This part drives three gripper jaws outward as the piston moves 5.1 mm forward. Heights run from its rear end, with the jaws shut.

Its rear end enters a 12 mm pilot in the piston, 2.5 mm deep, and an M5 bolt reaches 7.6 mm in. A 12 mm bore with a rod seal guides it from 7.6 to 15.2 mm. Ahead lies a 17 mm chamber, covered at 26.2 mm, with three ways at 120°, 13.08 mm wide, free to radius 13 mm.

Each way holds a jaw's hook: a flange 7.98 mm wide and 2.2 mm thick, with a 3.2 mm web and 3.2 mm grooves in front. Its rear face leans 38° to the axis, through radius 6.6 mm at height 17.2 mm.

The piston pushes 880 N and pulls 800 N, once a second; one jaw may take it alone. Yearly: 3,000.

The pull hangs on thin lips once a second, so the wedge is 42CrMo4, hardened. It is turned from bar, and its three lobes are milled. The T-tracks run through the head, so they can be broached to size before hardening, with 0.1 mm of play round the flange's thickness. Their roots have a 0.5 mm radius.

The stem is 11.95 mm and ground for the seal and the guide bore. A 1 mm wide undercut below the head lets the grinding wheel run out. The lobes are 13 mm wide with ground flanks. They take the side load of a single jaw and hold the wedge against the bolt's torque.

The head is 24.5 mm across and only 4.9 mm high, which leaves 0.5 mm to the chamber's floor when shut and to the cover when open. The outer front edges are bevelled by 2.5 mm to stay clear of the hooks' grooves.

The part in build123d (millimetres):

```python
"""Wedge. z = 0 is the end of the stem."""

import math
from build123d import *

JAW_ANGLES = (60, 180, 300)
EDGE = 0.3  # broken edges and lead-ins
PITCH = {3: 0.5, 4: 0.7, 5: 0.8, 6: 1.0}  # ISO 261 coarse threads
DRILL_POINT = 140
ROD_D = 12
CHAMBER_Z = 31
FIT_ROOM = 0.02  # for the coat and the scatter of grinding
JAW_W = 8 - FIT_ROOM
JAW_Z = 33
TRACK_ANGLE = 38  # from the axis
TRACK_R = 6.6  # radius at which the pushing face meets the jaw's underside
HOOK_T, WEB_W, HOOK_GROOVE = 2.2, 3.2, 3.2  # flange, web and the groove for the wedge's lip
TRACK_PLAY, TRACK_FILLET = 0.1, 0.5  # the radius is at every root of hook and track
TRACK_H, TRACK_W, TRACK_NECK = HOOK_T + TRACK_PLAY, JAW_W + 2 * TRACK_FILLET, WEB_W + 2 * TRACK_FILLET
END_GAP = 0.5  # to the chamber's floor when shut, and to the cover when open
WEDGE_Z, HEAD_H = 15.8, 4.9
STEM_L = CHAMBER_Z + END_GAP - WEDGE_Z
STEM_D, STEM_LEAD = ROD_D - 0.05, 0.9
HEAD_D, LOBE_W, LOBE_FILLET = 24.5, 13, 2.6  # the ground flanks of the lobes guide and clock the head
LOBE_BEVEL = 2.5  # the backs of the lips clear the grooves of the hook
UNDERCUT_W, UNDERCUT_D = 1, 10.8  # round run-out for the grinding wheel
BOLT_THREAD = 5
BOLT_THREAD_L = 9


def drill_depth(d, thread_l):
    """Depth of the full core diameter of a blind tapped hole."""
    return thread_l + 2 * PITCH[d]


def point_length(d):
    return d / 2 / math.tan(math.radians(DRILL_POINT / 2))


def tapped_hole(d, thread_l, mouth):
    """A blind tapped hole from z = 0 downward: countersink, thread, core and drill point."""
    core, depth = d - PITCH[d], drill_depth(d, thread_l)
    with BuildPart() as hole:
        with BuildSketch(Plane.XZ):
            Polygon((0, 0), (0, -depth - point_length(core)), (core / 2, -depth), (core / 2, -thread_l), (d / 2, -thread_l),
                    (d / 2, (d - mouth) / 2), (mouth / 2, 0), align=None)
        revolve(axis=Axis.Z)
    return hole.part


def track_plane(z, angle=0):
    """The pushing face of a track, for a jaw whose underside is at z: x runs down the slope, z is square to it."""
    return Plane(Rot(0, 0, angle) * Pos(TRACK_R, 0, z) * Rot(0, 90 - TRACK_ANGLE, 0))


def across(track):
    """The plane of a track's section: x runs across the track, y rises from its face."""
    return Plane(track.origin, x_dir=track.y_dir, z_dir=track.x_dir)


def track_floor(angle=0):
    """The floor of a track, in the wedge."""
    return track_plane(JAW_Z - WEDGE_Z, angle).offset(-TRACK_PLAY / 2)


bolt_hole = tapped_hole(BOLT_THREAD, BOLT_THREAD_L, BOLT_THREAD + 0.4)
stem, head, top = STEM_D / 2, HEAD_D / 2, STEM_L + HEAD_H
with BuildPart() as wedge:
    with BuildSketch(Plane.XZ):
        Polygon((0, 0), (stem - EDGE, 0), (stem, STEM_LEAD), (stem, STEM_L), (head - EDGE, STEM_L), (head, STEM_L + EDGE), (head, top), (0, top), align=None)
        with Locations((UNDERCUT_D / 2, STEM_L)):
            SlotOverall(2 * UNDERCUT_W, UNDERCUT_W, align=(Align.MIN, Align.MAX), mode=Mode.SUBTRACT)
    revolve(axis=Axis.Z)
    with Locations(Rot(180, 0, 0)):
        add(bolt_hole, mode=Mode.SUBTRACT)
    with BuildSketch() as lobes:
        with Locations(*[Rot(0, 0, a) for a in JAW_ANGLES]):
            Rectangle(HEAD_D, LOBE_W, align=(Align.MIN, Align.CENTER))
        fillet([v for v in lobes.vertices() if math.hypot(v.X, v.Y) < head], LOBE_FILLET)
    extrude(amount=top, mode=Mode.INTERSECT)
    with BuildSketch(*[Plane(Rot(0, 0, a) * Plane.XZ.location) for a in JAW_ANGLES]):
        Polygon((head - LOBE_BEVEL, top), (head, top - LOBE_BEVEL), (head, top), align=None)
    extrude(amount=LOBE_W, both=True, mode=Mode.SUBTRACT)
    # The tracks are broached to size before hardening, not wire-cut after it
    with BuildSketch(*[across(track_floor(a)) for a in JAW_ANGLES]):
        RectangleRounded(TRACK_W, TRACK_H, TRACK_FILLET, align=(Align.CENTER, Align.MIN))
        Rectangle(TRACK_NECK, TRACK_H + HOOK_GROOVE, align=(Align.CENTER, Align.MIN))
    extrude(amount=head, both=True, mode=Mode.SUBTRACT)

result = wedge.part
```
